- Job: carry a battery holder on the back of a post that is worn on the body, through stooping and knocks.
- The holder is 33 mm wide, 58 mm long and 31 mm deep, and weighs 106 g with its four cells. Allow 10 N in any direction.
- Two of the cells face the post. To change them, the whole holder must come off without tools.
- The post is 20 mm wide, with a 6 mm slot for M4 slot nuts along its middle.
- Measured along the post from the holder's centre, there is room from 75 mm below to 42 mm above.
- Yearly need: 10.

Since the holder has to lift off by hand, I cradle it and hold it with two releasable cable ties. Screws would need a tool every time the cells are changed.

The cradle is a PETG print, made on its post side. Its floor is 7 mm thick, and fingers rise 11 mm above it on both sides, 33.4 mm apart for the 33 mm holder. They take the sideways knocks. Each finger is split by a 4.6 mm gap, and the ties pass through these gaps, so they cannot wander along the rail. Under the floor they run in grooves 1.4 mm deep. A 1 mm tie therefore passes between rail and post without lifting the rail.

The ends thin to 5 mm and take an M4 screw each, 39 mm below and 34 mm above the centre. Both heads lie just outside the holder's 58 mm, so the rail can be removed with the holder in place.

Along the post, the ties' grip alone isn't enough. With a friction of 0.2 on the floor, 10 N takes 50 N of pressing, or 12.5 N of pull left in each tie, and I can't count on that after every change of cells. So a lip at each end stops the holder, with 0.3 mm of play. The lips are 3 mm thick, as wide as the post and 4 mm higher than the floor, and the holder still lifts straight out. The upper screw's head reaches under its lip's line, so both lips have a 10 mm gap in the middle. That leaves two halves 5 mm wide. If one of them takes all 10 N at its top, 6 mm above the thin end, it bends with 60 N mm, or 8 MPa. PETG bears that even across its printed layers.

The part in CadQuery (millimetres):

```python
"""Battery rail. Two split fingers on each side cradle the holder; its ties pass between them, and through grooves under the floor.
A lip at each end stops the holder along the post.

x runs across the post, y up it and z off its face; the holder's centre is at y = 243."""

import cadquery as cq

CLEAR = {2.5: 2.9, 3: 3.4, 4: 4.5, 5: 5.5, 6: 6.6}
POST = 20
RAIL_T = 5
BATTERY_RAIL, BATTERY_RAIL_SCREWS = (196, 283), (204, 277)
BATTERY_Z = 243
HOLDER = (33, 58, 31)
CRADLE_T, CRADLE_H, CRADLE_WALL, CRADLE_FINGERS, TIE_GROOVE = 7, 18, 4, (9, 24), (4.6, 1.4)
BATTERY_TIES = (-16, 16)
LIP_PLAY, LIP_T, LIP_H, LIP_GAP = 0.3, 3, 4, 10  # height above the floor; the gap clears the upper screw's head
SIDES = (1, -1)  # the cradle's two sides, along x


def rail(span, screws):
    return (
        cq.Workplane("XY", origin=(0, sum(span) / 2, 0))
        .box(POST, span[1] - span[0], RAIL_T, centered=(True, True, False))
        .edges("|Z and <Y").fillet(4)
        .edges("|Z and >Y").fillet(2)
        .faces(">Z").workplane(origin=(0, 0, 0))
        .pushPoints([(0, y) for y in screws])
        .hole(CLEAR[4])
    )


half, (near, far), (groove, deep) = HOLDER[0] / 2, CRADLE_FINGERS, TIE_GROOVE
base = cq.Workplane("XY", origin=(0, BATTERY_Z, 0))
floor = base.workplane(offset=CRADLE_T)

cradle = (
    base.rect(2 * (half + CRADLE_WALL), 2 * far).extrude(CRADLE_H)
    .cut(floor.rect(2 * (half + 0.2), 2 * far).extrude(CRADLE_H - CRADLE_T))
    .cut(floor.rect(4 * half, 2 * near).extrude(CRADLE_H - CRADLE_T))
)

tie_grooves = base.pushPoints([(0, y) for y in BATTERY_TIES]).rect(2 * half, groove).extrude(deep)
tie_slots = (
    base.pushPoints([(way * 1.5 * half, y) for y in BATTERY_TIES for way in SIDES])
    .rect(half, groove)
    .extrude(CRADLE_H)
)

stop = HOLDER[1] / 2 + LIP_PLAY
# the lips, below and above the holder
lips = (
    base.pushPoints([(way * (LIP_GAP + POST) / 4, end * (stop + LIP_T / 2)) for end in (-1, 1) for way in SIDES])
    .rect((POST - LIP_GAP) / 2, LIP_T)
    .extrude(CRADLE_T + LIP_H)
)

result = (
    rail(BATTERY_RAIL, BATTERY_RAIL_SCREWS)
    .union(cradle)
    .cut(tie_grooves)
    .cut(tie_slots)
    .union(lips)
)
```
